Air at 5.5 bar has to cross a small flexing gap between a bridge's foot and the guide shoe beside it. Please design the piece that carries it.

Measure along the common axis from the floor of the foot's bore. The foot's bore is 6 mm in diameter and runs from 0 to 6 mm. Then come a 1 mm gap and a 7 mm clearance hole in the shoe, up to 18 mm. The shoe's bore, again 6 mm, runs from 18 to 24 mm. A 3 mm passage leads on from each floor.

The shoe turns up to 2 mrad about a pivot 30 mm to the side, and 32 mm along from its seal. Its bore therefore shifts about 0.06 mm both along and across the axis. The piece must not push the shoe off its 10 µm film.

It feeds twelve orifices of 0.48 L/min each, 5.8 L/min of free air. Seal with the stage's standard O-ring, 4.5 mm bore and 1 mm cord. Dry air, no grease, 40 pieces a year.

A rigid pipe would pull on the shoe, so this is a loose tube that floats in two O-rings. At 5.8 mm it has 0.1 mm of play all round in the 6 mm bores, more than the 0.06 mm shift. At 23 mm long it has 0.5 mm to spare at each end.

The O-ring grooves are 18 mm apart, in the middle of each bore. Over that length a shift of 0.06 mm tilts the tube only about 3.5 mrad. Each groove is 4.5 mm across at the bottom, which leaves 0.75 mm for the 1 mm cord, a squeeze of 25%.

The 2.5 mm bore leaves a 1 mm wall under the grooves. At 5.5 bar the flow shrinks to 0.9 L/min, or 3 m/s in the bore, so little pressure is lost.

It is turned from stainless 303, which cuts cleanly and doesn't rust in the air line. Chamfers of 0.3 mm ease the tube into the bores, but not its O-rings. These stand 6.5 mm across, and square mouths on the 6 mm bores would cut them as they go in dry. The designers of foot and shoe are therefore asked to give each bore a smooth lead-in, 6.7 mm across at the mouth and 1 mm long. It ends 1.25 mm short of the groove, so the ring still seals on the full bore when the tube floats 0.5 mm to either end.

The part in build123d (millimetres):

```python
"""Air jumper. Floats in two O-rings and takes air across the flexing gap.

The tube lies along z. Its middle is z = 0, 12 mm from the floor of the foot's bore.
"""

from build123d import *

BOTH = (-1, 1)
RING_BORE = 4.5
RING_CORD = 1
JUMPER_D = 5.8
JUMPER_BORE = 2.5
JUMPER_L = 23
JUMPER_RING = 9
JUMPER_GROOVE_W, JUMPER_BEVEL = 1.5, 0.3

with BuildPart() as jumper:
    Cylinder(JUMPER_D / 2, JUMPER_L)
    chamfer(jumper.edges().filter_by(GeomType.CIRCLE), JUMPER_BEVEL)
    with BuildSketch(Plane.XZ):
        with Locations(*[(RING_BORE / 2, k * JUMPER_RING) for k in BOTH]):
            Rectangle(RING_CORD, JUMPER_GROOVE_W, align=(Align.MIN, Align.CENTER))
    revolve(axis=Axis.Z, mode=Mode.SUBTRACT)
    Hole(JUMPER_BORE / 2)

result = jumper.part
```
